Two battery packs lie side by side in the back of a wearable walking machine. One part has to hold both down and keep them from shifting.

Datum: midway between the packs; x across, y up the back, z out from the wearer.

- Packs: 72 × 135 × 40 mm, 720 g each, centred at x = ±44, from z = -1 to 39.
- A foam pad, 60 × 30 × 2 mm, is glued on the middle of each pack's top.
- Fixing points: two 12 mm bosses at x = ±92, y = 0, with tops at z = 20 and M4 threads 10 mm deep.
- Room: a cover lies above z = 47, and the frame's side walls are at x = ±106.
- Cables run up between the packs below z = 25.
- Loads: the packs' 14 N in any direction, plus bumps.
- The packs must come out for replacement. 60 a year.

The packs need holding at their tops only, so the cage is a shallow lid with a 12 mm skirt. It overlaps each pack by 10.6 mm with 0.4 mm of play at the sides. Below it the gap between the packs stays free for cables.

The roof's underside is 1.4 mm above the packs. The 2 mm foam pads are squeezed into that gap, which takes up the packs' tolerances and stops rattling. Four windows lighten the 2.5 mm roof but leave a solid strip 36 mm wide across the middle, where the 30 mm pads press.

Two ears reach down to the bosses. A deep counterbore leaves 4 mm under each screw head, so a short M4 × 12 is enough and two screws release both packs.

At 60 a year a mould would not pay. Printed in PA12 powder, the skirt, ears and hollow divider come out in one piece without draft.

The model, in OpenSCAD:

```openscad
// Pack cage.

$fn = 96;
eps = 0.01;

FRAME_FLOOR = -1;
PACK = [72, 135, 40];
PACK_AT = [44, 152];
PACK_CLAMP_X = 92;
PACK_BOSS_Z = 20;
CLEAR_4 = 4.5;

half_x = PACK_AT[0] + PACK[0] / 2 + 0.4;
half_y = PACK[1] / 2 + 0.4;
top = FRAME_FLOOR + PACK[2] + 1.4;
wall = 2.5;

module both_sides() {
    for (s = [0, 1]) mirror([s, 0, 0]) children();
}

// An upright block with its vertical edges rounded to r.
module block(x0, x1, y0, y1, z0, z1, r = 0) {
    translate([0, 0, z0])
        linear_extrude(z1 - z0)
            if (r > 0)
                hull()
                    for (x = [x0 + r, x1 - r], y = [y0 + r, y1 - r])
                        translate([x, y]) circle(r);
            else
                translate([x0, y0]) square([x1 - x0, y1 - y0]);
}

// A hole of diameter d, down from the top face.
module hole(d, depth) {
    translate([PACK_CLAMP_X, 0, top + wall - depth])
        cylinder(d = d, h = depth + eps);
}

difference() {
    union() {
        block(-half_x - wall, half_x + wall, -half_y - wall, half_y + wall, top - 12, top + wall, 3);
        both_sides()
            block(half_x, PACK_CLAMP_X + 7, -9, 9, PACK_BOSS_Z, top + wall, 3);
    }

    both_sides() {
        block(PACK_AT[0] - PACK[0] / 2 - 0.4, half_x, -half_y, half_y, 0, top);
        for (t = [0, 1])
            mirror([0, t, 0])
                block(16, half_x - 8, 18, half_y - 8, top - eps, top + wall + eps, 6);
    }

    block(-5, 5, 6 - half_y, half_y - 6, 0, top, 2);

    both_sides() {
        hole(CLEAR_4, 30);
        hole(8, top + wall - PACK_BOSS_Z - 4);
    }
}
```
